On each side of a tracked mower's frame, an upright 4 mm steel plate has a flange along its top that reaches 30 mm inboard of the plate's inner face. This open rail twists when the track is pushed sideways with about 500 N at the front wheel, and the part must stiffen it. Measured from the flange's top face, two 30 mm round pivot bosses stand out of the plate 42 mm down and 335 mm apart. Lift cranks swing 37 mm inboard of the plate. At the flange's inner edge, the front beam's rear face is 64 mm ahead of the front boss's axis, and a drive gusset stands 83 mm behind the rear one. The beam curves back to 56 mm ahead at the plate, and its underside is 60 mm below the flange's top face. The frame is powder coated after welding and works in rain; 1,000 are needed a year, half for each side.

An open angle is weak in torsion and a closed box is not, so the liner supplies the two missing walls. It is a 2 mm S235 angle, laser cut and folded once. Its 62 mm upright leg meets the underside of the flange at its inner edge, and its 30 mm lower leg runs back to the plate. The result is a box 34 mm wide and 66 mm high that stays 7 mm clear of the cranks.

Two 30.2 mm holes slip over the pivot bosses, so the bosses are held at both walls and locate the liner for welding. It is 461.6 mm long, which brings its front end to the beam and stops short of the gusset; the lower leg passes 4 mm under the beam. A 14 mm hole near each end vents the box during coating. Everything is symmetric about the middle between the bosses, so one piece serves left and right.

The part in build123d (millimetres):

```python
"""Rail liner. Symmetric about the middle between the pivots, so that it serves on both sides; the side plate's inner face is x = 0, and z counts up from the ground, with the flange's top face at 396."""

from build123d import *

PLATE_T = 4  # side plates and their flanges
SIDE_X = 345  # outer face of the side plates
SIDE_IN = SIDE_X - PLATE_T
RAIL_Z = 396  # top of the side plates' flanges and of the front beam
RAIL_IN = 311  # inner edge of the flanges
LINER_T, LINER_LOW, LINER_HALF, LINER_HOLE, LINER_VENT = 2, 330, 230.8, 14, (-388, 365)  # the inner wall that closes each rail to a box
TENON_PLAY = 0.2  # of the holes over the pivot bosses, on the diameter
PIVOT_YS = (-355, -20)
PIVOT_Z = 354
BOSS_D = 30
CUT = Mode.SUBTRACT
SIDES = (1, -1)  # toward the two ends, for the vent holes


def outline(points, plane=Plane.XY):
    """A polygon through (u, v), or (u, v, radius) for a round corner."""
    with BuildSketch(plane) as sketch:
        Polygon(*[p[:2] for p in points], align=None)
        for u, v, radius in [p for p in points if len(p) > 2]:
            fillet(sketch.vertices().sort_by_distance((u, v, 0))[0], radius)
    return sketch.sketch


def bent(points, t, r, plane):
    """The section of a sheet: one face runs through points, the metal lies to its left, and r is the inside radius."""
    ways = [(Vector(b) - Vector(a)).normalized() for a, b in zip(points, points[1:])]
    face, back = [], []
    for k, p in enumerate(points):
        a, b = ways[max(k - 1, 0)], ways[min(k, len(ways) - 1)]
        q = Vector(p) + Vector(-a.Y - b.Y, a.X + b.X) * (t / (1 + a.dot(b)))
        radii = ((), ()) if a is b else ((r + t,), (r,)) if a.cross(b).Z > 0 else ((r,), (r + t,))
        face.append((*p, *radii[0]))
        back.append((q.X, q.Y, *radii[1]))
    return outline(face + back[::-1], plane)


def circles(d, places, plane=Plane.XY):
    with BuildSketch(plane) as sketch:
        with Locations(*places):
            Circle(d / 2)
    return sketch.sketch


x, middle = RAIL_IN - SIDE_IN, sum(PIVOT_YS) / 2
with BuildPart() as part:
    extrude(bent([(x, RAIL_Z - PLATE_T), (x, LINER_LOW), (0, LINER_LOW)], LINER_T, LINER_T, Plane.XZ), LINER_HALF, both=True)
    with BuildSketch(Plane.YZ.offset(x)):
        add(circles(BOSS_D + TENON_PLAY, [(y - middle, PIVOT_Z) for y in PIVOT_YS]))
        add(circles(LINER_HOLE, [(s * (LINER_VENT[0] - middle), LINER_VENT[1]) for s in SIDES]))
    extrude(amount=LINER_T, mode=CUT)

result = part.part
```
